Two coil springs press a robot's drive wheels to the floor. Each needs an upright that guides it, holds its upper end down and limits how far the wheel sinks. Heights count from the top of the chassis plate.

- Below: 5 mm plate with a 6.6 mm hole, an M6 × 16 screw from underneath.
- Spring: 17.4 mm inside, standing from 31 to 79.
- Upper seat: rests on the upright's end at 79, held by an M5 × 12 screw through 4 mm; its sleeve, 10 mm bore, reaches down 41.
- The spring's lower end stands on a 4 mm steel tab with a 12 mm hole. The tab swings about an axis 77 mm to one side, at height 29, which is also the tab's mid-height when level.
- The tab must be stopped 3.6° below level.
- Pull on the upright: up to 300 N, when the wheel is fully up.
- 200 needed a year, for dry indoor use.

One turned piece can be both guide and stop. The upper part is 9.9 mm in diameter, which slides in the seat's 10 mm sleeve and leaves the tab's 12 mm hole free to tilt.

The foot is 20 mm in diameter and acts as the lower stop. The tab meets its far rim 86.5 mm from the swing axis. At 3.6° the tab's middle has dropped 5.4 mm there, and half its thickness takes another 2, so the foot ends at 29 − 7.4, about 21.5 mm. The total length is 79, level with the spring's top.

Both ends are tapped: M6 × 15 in the foot and M5 × 11 at the top. The weakest section is the ring round the M5 thread, 57 mm², so 300 N makes about 5 MPa. Aluminium 6061-T6 is ample, and it is turned against a centre because the piece is slender.

The model, in CadQuery:

```python
"""Spring stem."""

import cadquery as cq

TAP_DRILL = {3: 2.5, 4: 3.3, 5: 4.2, 6: 5}
PLATE_T = 5
PLATE_Z = 28
PLATE_TOP = PLATE_Z + PLATE_T
BRACKET_T = 4
PIVOT_Z = 62
SPRING_FITTED = 48
STEM_D = 10
STEM_FOOT_D = 20
STEM_FOOT_H = 21.5
SPRING_Z, STEM_THREADS = PIVOT_Z + BRACKET_T / 2, [(6, 15), (5, 11)]  # size and depth, at the foot and at the top


def tapped(size, depth):
    """A blind tapped hole down from the origin, with the drill's run-on."""
    core = TAP_DRILL[size] / 2
    return (
        cq.Workplane("XZ")
        .polyline([(0, 0), (size / 2, 0), (size / 2, -depth), (core, -depth), (core, -depth - 3), (0, -depth - 3 - 0.6 * core)])
        .close()
        .revolve(360, (0, 0, 0), (0, 1, 0))
    )


STEM_L = SPRING_Z + SPRING_FITTED - PLATE_TOP

foot = cq.Workplane("XY").circle(STEM_FOOT_D / 2).extrude(STEM_FOOT_H).faces("<Z or >Z").edges().chamfer(0.5)
stem = (
    foot.union(cq.Workplane("XY").circle(STEM_D / 2 - 0.05).extrude(STEM_L).faces(">Z").edges().chamfer(0.5))
    .cut(tapped(*STEM_THREADS[0]).rotate((0, 0, 0), (1, 0, 0), 180))
    .cut(tapped(*STEM_THREADS[1]).translate((0, 0, STEM_L)))
)

result = stem
```
